A wall printer's touch panel has to tilt for operators of different height and then stay where it is set. We need the part between the panel and its support, 300 a year.

The datum is the centre of the panel's back. The panel is 225 × 180 mm, weighs 1.3 kg and has four M4 threads on a 75 mm square.

The support is a horizontal bar, 104 mm long, 24 mm deep and 20 mm high, with an M6 thread in the middle of each end. Its axis lies 50 mm behind the panel's back and 32 mm below the centre, measured square to the panel. The tilt is locked by clamping on the bar's ends.

A finger may press with 30 N at the panel's top edge. Dry rooms.

Clamping on the ends of a bar calls for two ears that can spring inward a little, which thin sheet does well. The yoke is 2 mm DC01, laser cut, with both ears bent back from one plate, then tumbled and powder coated black.

The ears' inner faces are 104.5 mm apart, 0.5 mm more than the bar's length. A gap of just 104 mm would leave no room for the coat: at some 0.08 mm a face it would close the gap to 103.84 mm, and the ears would scrape over the bar. From 104.5 mm the coat leaves 104.34 mm, and the screws draw the ears in by 0.17 mm each. Their 6.6 mm holes sit 50 mm back and 32 mm down. Since the axis is low, the ears grow only from the plate's lower half and taper to a 10 mm radius round the hole.

The plate is 92 mm high, which leaves 8.5 mm beyond the centres of the panel's four screws. It has a 50 mm hole in its middle.

A finger at the top edge turns the panel with 30 × 0.122 = 3.7 N m; its weight pulls the other way and is left out. With 6 kN in each M6 screw, friction holds roughly 4 N m per ear, 8 in all. The coating may settle under the heads, so this grip has to be tested.

The model, in CadQuery:

```python
"""Screen yoke. VESA 75 plate with two ears"""

import math

import cadquery as cq

CLEAR = {3: 3.4, 4: 4.5, 5: 5.5, 6: 6.6, 8: 9.0}
VESA = 75
PIVOT_BACK = 50
PIVOT_DOWN = 32
KNUCKLE_L = 104
YOKE_T = 2
EAR_PLAY = 0.25  # between each ear and the bar's end, leaves room for the powder coat


def fold(t, corner, start, end, reach):
    """A right-angle bend of inner radius t with its flange. The outer corner stands at x = corner and
    runs from z = start to z = end; the sheet ends 2 t short of the corner; the flange reaches along y."""
    centre, k = corner - 2 * t, math.sqrt(0.5)
    return (
        cq.Workplane("XY", origin=(0, 0, start))
        .moveTo(centre, 0)
        .threePointArc((centre + 2 * t * k, 2 * t - 2 * t * k), (corner, 2 * t))
        .lineTo(corner, reach)
        .lineTo(corner - t, reach)
        .lineTo(corner - t, 2 * t)
        .threePointArc((centre + t * k, 2 * t - t * k), (centre, t))
        .close()
        .extrude(end - start)
    )


t, half, tall, root = YOKE_T, KNUCKLE_L / 2 + EAR_PLAY + YOKE_T, 46, 14

ear = (
    cq.Workplane("YZ", origin=(half - t, 0, 0))
    .moveTo(root, -tall)
    .lineTo(PIVOT_BACK, -PIVOT_DOWN - 10)
    .threePointArc((PIVOT_BACK + 10, -PIVOT_DOWN), (PIVOT_BACK, 10 - PIVOT_DOWN))
    .lineTo(root, 0)
    .close()
    .moveTo(PIVOT_BACK, -PIVOT_DOWN)
    .circle(CLEAR[6] / 2)
    .extrude(t)
)
side = fold(t, half, -tall, 0, root).union(ear)

plate = (
    cq.Workplane("XZ")
    .rect(2 * (half - 2 * t), 2 * tall)
    .extrude(-t)
    .cut(cq.Workplane("XZ").circle(50 / 2).extrude(-t))
    .cut(cq.Workplane("XZ").rarray(VESA, VESA, 2, 2).circle(CLEAR[4] / 2).extrude(-t))
)

result = plate.union(side).union(side.mirror("YZ"))
```
